We need the housing for a suspension pivot: it holds the bearings of a shaft that leaves a gear case and passes out through the rover's side wall. Its axial position also sets the bevel gears' mesh.

Distances run outward along the shaft from the rover's middle:
- gear case: outer face at 56 mm, 66 mm bore; the inner bearing must start at 46 mm
- side wall: outer face at 185 mm, 70.4 mm hole, six M5 threads on an 85 mm circle; its position varies by several tenths
- shaft: two 25 × 47 × 12 bearings, a 30 × 47 × 7 seal ending at 185 mm, and a 54 mm flange from 186 to 196 mm
- an M8 angle sensor, parallel to the shaft at 42.5 mm radius

The suspension pushes up with as much as 570 N at 300 mm. Expect blown sand. Four a year.

Two bearing seats on one axis and four pieces a year call for turning, from thick 6061 tube.

The mesh must not depend on sheet metal. A 65.96 mm spigot enters the gear case, and the shoulder of the 70 mm barrel stops on its milled face at 56 mm. The 98 mm flange then stands nominally 0.76 mm off the side wall, and a chosen shim fills that gap.

I set the bearings as far apart as the space allows, with seats starting at 46 and 165 mm. Their middles are 119 mm apart, so the outer one carries 570 × 248 / 119 = 1,190 N. Both seats are 46.98 mm for a light press, and the 43 mm bore between them leaves 2 mm shoulders.

The seal shares the outer seat's bore. Beyond it a 56 mm recess surrounds the shaft's flange with 1 mm all round, which keeps coarse sand off the lip. The sensor's thread lies between two screw holes.

The model, in OpenSCAD:

```openscad
// Axle tube. z is the distance from the rover's middle.

$fn = 180;
eps = 0.01;

CLEAR_M5 = 5.5;  // ISO 273, medium
BREAK = 0.4;  // lead-in on turned edges and bores
SLIP = 0.04;  // play of a pilot, taken off the shaft
SEAT_FIT = 0.02;
BOX_HALF = 185;
PIVOT_BEARING = [25, 47, 12];

AXLE_D = 66;
AXLE_BARREL = 70;
AXLE_INNER = 46;
AXLE_FLANGE = 98;
AXLE_T = 6.5;
AXLE_PCD = 85;
AXLE_N = 6;
AXLE_RECESS = 56;
AXLE_BORE = 43;
AXLE_SEAT = 165;

FLANGE_SHIM = 0.76;  // chosen from 0.3 to 1.21, so that the barrel's shoulder bears on the differential case and sets the mesh
SENSOR_R = 42.5;
SENSOR_M = 8;
CASE_WIDE = 112;  // milled to 0.05 both ways, since these four faces set the mesh

AXLE_FOOT = BOX_HALF + FLANGE_SHIM;

od = PIVOT_BEARING[1] - SEAT_FIT;
wide = PIVOT_BEARING[2];
d = AXLE_D - SLIP;
top = AXLE_FOOT + AXLE_T;

function unit(v) = v / norm(v);

// Half section of a round piece through [diameter, z], counterclockwise; outside corners are chamfered.
module section(points, broken = BREAK) {
    ps = [for (p = points) [p[0] / 2, p[1]]];
    n = len(ps);
    polygon([
        for (k = [0 : n - 1])
            let (here = ps[k],
                 back = unit(ps[(k + n - 1) % n] - here),
                 on = unit(ps[(k + 1) % n] - here))
            each cross(on, back) > 0
                ? [here + back * broken, here + on * broken]
                : [here]
    ]);
}

// Hole down from the origin, open at both ends.
module drill(d, depth) {
    translate([0, 0, -depth - eps])
        cylinder(d = d, h = depth + 2 * eps);
}

module tube() {
    difference() {
        rotate_extrude()
            section([
                [od, AXLE_INNER],
                [d, AXLE_INNER],
                [d, CASE_WIDE / 2],
                [AXLE_BARREL, CASE_WIDE / 2],
                [AXLE_BARREL, AXLE_FOOT],
                [AXLE_FLANGE, AXLE_FOOT],
                [AXLE_FLANGE, top],
                [AXLE_RECESS, top],
                [AXLE_RECESS, BOX_HALF],
                [od, BOX_HALF],
                [od, AXLE_SEAT],
                [AXLE_BORE, AXLE_SEAT],
                [AXLE_BORE, AXLE_INNER + wide],
                [od, AXLE_INNER + wide]
            ]);

        for (k = [0 : AXLE_N - 1])
            rotate([0, 0, 360 * k / AXLE_N])
                translate([AXLE_PCD / 2, 0, top])
                    drill(CLEAR_M5, AXLE_T);

        translate([0, SENSOR_R, top])
            drill(SENSOR_M, AXLE_T);
    }
}

tube();
```
